Carries a robot's 200 mm drive wheel and turns it from a gearhead; 200 a year. All distances run outward from the gearhead's face. The 10 mm shaft ends at 32 mm and has a 3 × 3 × 20 mm key from 8 to 28 mm, standing to 6.2 mm from the axis. A 20 × 42 × 12 mm ball bearing sits from 34 to 46 mm in a fixed housing, whose bore inboard of it is 36 mm and whose end is at 51 mm; the gearhead's pilot reaches 3 mm. The wheel's 6 mm web seats at 60 mm, with a 30 mm centre bore and four M5 screws on a 46 mm circle. The tyre's middle is at 51 mm and carries 130 N. Torque is 8 Nm, 12 Nm at peak, in both directions.

The key decides the material. At 12 Nm it pushes with 12 / 0.005 = 2,400 N on a strip 1.2 mm high and 20 mm long, which is 100 MPa, reversing whenever the robot changes direction. I use C45 steel, turned, with the bore reamed for a close fit on the shaft and the keyway broached.

From 32 mm outward the bore opens to 14 mm. That clears the keyway's 6.4 mm reach, so the broach can run right through.

The nose is 19.5 mm across, so the bearing slips over it before it meets its tight 20 mm seat. A 25 mm shoulder stops the bearing on one side and a circlip groove on the other. The groove leaves the thinnest ring, 19 over 14 mm, and 12 Nm twists it with only 13 MPa.

The 60 mm flange is 8 mm thick for the M5 threads and clears the housing by 1 mm. A spigot centres the wheel, so its screws only clamp.

CAD program (FreeCAD, mm):

```python
"""Hub."""

import math

import FreeCAD as App
import Part
from FreeCAD import Vector

SIDES = (1, -1)


def turned(profile):
    """A piece from its half section, as (radius, z) corners."""
    points = [Vector(r, 0, z) for r, z in profile]
    face = Part.Face(Part.makePolygon(points + points[:1]))
    return face.revolve(Vector(0, 0, 0), Vector(0, 0, 1), 360)


SHAFT_D = 10
SHAFT_L = 32
WHEEL_BEARING, SEAT_Z = (20, 42, 12), 34  # 6004
CLIP_D = 19
CLIP_GROOVE = 1.3
HUB_NOSE, HUB_NECK_D, HUB_D, HUB_FACE, HUB_T, HUB_PCD, HUB_PILOT, HUB_WELL, WEB_T = 4, 25, 60, 60, 8, 46, 30, 14, 6
KEY = 3
KEYWAY = 6.4


def grid(x, y):
    """The four corners of a rectangle x by y."""
    return [(i * x / 2, j * y / 2) for i in SIDES for j in SIDES]


def ring(pcd):
    """Four holes on the diagonals of a pitch circle."""
    return grid(pcd / math.sqrt(2), pcd / math.sqrt(2))


def bore(piece, spots, d, z0, z1):
    """Upright holes from z0 to z1 in the piece."""
    return piece.cut([Part.makeCylinder(d / 2, z1 - z0, Vector(x, y, z0)) for x, y in spots])


SEAT_END = SEAT_Z + WHEEL_BEARING[2]
HUB_SEAT_R, HUB_NOSE_R, HUB_END = WHEEL_BEARING[0] / 2 + 0.005, WHEEL_BEARING[0] / 2 - 0.25, HUB_FACE + WEB_T  # k6; the bearing slips over the nose
HUB_TIP = [(HUB_NOSE_R - 0.5, HUB_NOSE), (HUB_NOSE_R, HUB_NOSE + 0.5), (HUB_NOSE_R, SEAT_Z - 5), (HUB_SEAT_R, SEAT_Z - 3.5)]
HUB_GROOVE = [(HUB_SEAT_R, SEAT_Z - CLIP_GROOVE), (CLIP_D / 2, SEAT_Z - CLIP_GROOVE), (CLIP_D / 2, SEAT_Z), (HUB_SEAT_R, SEAT_Z)]
HUB_NOSE_SIDE = [(HUB_SEAT_R, SEAT_END), (HUB_NECK_D / 2, SEAT_END), (HUB_NECK_D / 2, HUB_FACE - HUB_T), (HUB_D / 2 - 0.5, HUB_FACE - HUB_T), (HUB_D / 2, HUB_FACE - HUB_T + 0.5)]
HUB_WHEEL_SIDE = [(HUB_PILOT / 2 - 0.525, HUB_END), (HUB_PILOT / 2 - 0.025, HUB_END - 0.5), (HUB_PILOT / 2 - 0.025, HUB_FACE), (HUB_D / 2 - 0.5, HUB_FACE), (HUB_D / 2, HUB_FACE - 0.5)]

hub = turned([(SHAFT_D / 2 + 0.5, HUB_NOSE), *HUB_TIP, *HUB_GROOVE, *HUB_NOSE_SIDE, *HUB_WHEEL_SIDE[::-1], (HUB_WELL / 2, HUB_END), (HUB_WELL / 2, SHAFT_L),
              (SHAFT_D / 2, SHAFT_L), (SHAFT_D / 2, HUB_NOSE + 0.5)])
hub = hub.cut(Part.makeBox(KEYWAY, KEY, SHAFT_L - HUB_NOSE, Vector(0, -KEY / 2, HUB_NOSE)))
hub = bore(hub, ring(HUB_PCD), 5, HUB_FACE - HUB_T, HUB_FACE)

result = hub.removeSplitter()
Part.show(result)
```
